This part pushes the sliding front guard of a cleaning robot outward and reports when furniture pushes it in by up to 4 mm; 50,000 are needed a year, for dusty indoor use. From the robot's centre at floor level, x rearward and y to the right, it turns on a 5 mm post at (−124, 29) whose shoulder is at height 60, bears on the guard's inner face (radius 150.2 mm about (−4, 0) at height 62) some 23 degrees right of the nose, and takes at (−135, 22) the hook of a 0.5 mm wire spring that pulls left with 2.4 N at rest and 3.2 N at full travel, plus its initial tension. A light beam crosses a 5 mm wide slot centred on (−104.5, 24), open from height 57 to 64, and must be cut within the first 2 mm of guard travel.

Three points around one pivot ask for a flat lever with three limbs. The guard pushes the tip rearward, the eye stretches the spring, and the vane swings into the beam.

The vane's edge waits 0.9 mm short of the beam, 19.5 mm behind the pivot. It needs 0.9 / 19.5 = 0.046 rad, which the guard gives in about 1 mm. At 4 mm the arm has turned some 10 degrees.

Acetal slides on the guard and turns on its post without grease. The limbs are 2.4 mm thick and taper from the pivot, where bending is greatest, to a 6 mm round tip. The pivot hole has 0.2 mm of play. The vane is 1.6 mm thick, which leaves at least 0.7 mm either side in the slot, and stands 4.5 mm high.

The part is injection moulded and drawn upright, so neither holes nor vane need a slide. The gate lies away from the sliding tip.

The part in build123d (millimetres):

```python
"""Right bumper arm. Its tip rests on the guard, its eye takes the spring, and its vane cuts a light beam when the guard is pushed in."""

from math import acos, atan2, cos, degrees, hypot, radians, sin
from build123d import *

def polar(r, angle, x=0, y=0):
    return x + r * cos(radians(angle)), y + r * sin(radians(angle))


DRAFT = 0.6  # of the vane
WALL = 2.4  # thickness of the limbs
RADIUS, HEM, LEAN = 160, 15, 0.065  # the robot's side wall starts HEM above the floor and leans in by LEAN
STROKE = 4
GUARD_IN = 3.3
SKIN_T = 1.2
GUARD_BACK = GUARD_IN + SKIN_T + 2.2
SPIGOT = 5
ARM_PIVOT, ARM_Z, ARM_TIP_ANGLE = (-124, 29), 60, 23
ARM_EYE, VANE, BEAM_Y, VANE_LEAD = (-135, 22), (-104.5, 36), 24, 0.9


def facing_up(face):
    return face if face.normal_at().Z > 0 else -face


def rounded(face, r, near):
    return face.fillet_2d(r, [min(face.vertices(), key=lambda v: hypot(v.X - p[0], v.Y - p[1])) for p in near])


def outline(*points):
    """A polygon; a point's third number rounds that corner."""
    face = Face(Wire.make_polygon([p[:2] for p in points]))
    for p in points:
        if len(p) > 2 and p[2]:
            face = rounded(face, p[2], [p])
    return facing_up(face)


def bowed(*points):
    """A closed outline; a point given as a list is the middle of an arc between its neighbours."""
    ring, edges, k = [*points, points[0]], [], 0
    while k < len(points):
        arc = isinstance(ring[k + 1], list)
        edges.append(Edge.make_three_point_arc(ring[k], tuple(ring[k + 1]), ring[k + 2]) if arc else Edge.make_line(ring[k], ring[k + 1]))
        k += 1 + arc
    return facing_up(Face(Wire(edges)))


def rect(x0, x1, y0, y1, r=0):
    return outline((x0, y0, r), (x1, y0, r), (x1, y1, r), (x0, y1, r))


def disc(x, y, d):
    return Face(Wire.make_circle(d / 2, Plane((x, y, 0))))


def slot(a, b, d, d2=None):
    """Two circles and their common tangents."""
    r, r2 = d / 2, (d2 or d) / 2
    way, spread = degrees(atan2(b[1] - a[1], b[0] - a[0])), degrees(acos((r - r2) / hypot(b[0] - a[0], b[1] - a[1])))
    return bowed(polar(r, way + spread, *a), list(polar(r, way + 180, *a)), polar(r, way - spread, *a),
                 polar(r2, way - spread, *b), list(polar(r2, way, *b)), polar(r2, way + spread, *b))


def prism(face, start, end, taper=0, along="z"):
    """The face drawn from start to end, narrowing by taper degrees. Along x it is sketched in (y, z), along y in (x, z)."""
    plane, way = {"x": (Plane.YZ, 1), "y": (Plane.XZ, -1), "z": (Plane.XY, 1)}[along]
    solid = Solid.extrude(face, (0, 0, way * (end - start)))
    if taper:
        sides = [f for f in solid.faces() if abs(f.normal_at().Z) < 0.5]
        solid = solid.draft(sides, Plane((0, 0, 0), z_dir=(0, 0, way * (end - start))), taper)
    return plane.location * Pos(0, 0, way * start) * solid


def prisms(faces, *sizes, **words):
    return [prism(f, *sizes, **words) for f in (faces if isinstance(faces, list) else [faces])]


def pad(faces, *sizes, **words):
    add(prisms(faces, *sizes, **words))


def pocket(faces, *sizes, **words):
    add(prisms(faces, *sizes, **words), mode=Mode.SUBTRACT)


def wall_r(z, inset=0):
    return RADIUS - (z - HEM) * LEAN - inset


def arm_tip():
    return polar(wall_r(ARM_Z + WALL, GUARD_BACK) - 3.02, 180 - ARM_TIP_ANGLE, -STROKE)


with BuildPart() as arm:
    pad([slot(ARM_PIVOT, arm_tip(), 10, 6), slot(ARM_PIVOT, VANE, 8, 4.4), slot(ARM_PIVOT, ARM_EYE, 9, 5)], ARM_Z, ARM_Z + WALL)
    pad(rect(VANE[0] - 0.8, VANE[0] + 0.8, BEAM_Y + VANE_LEAD, VANE[1]), ARM_Z, ARM_Z + 4.5, DRAFT)
    pocket([disc(*ARM_PIVOT, SPIGOT + 0.2), disc(*ARM_EYE, 1.6)], ARM_Z, ARM_Z + WALL)

result = arm.part
```
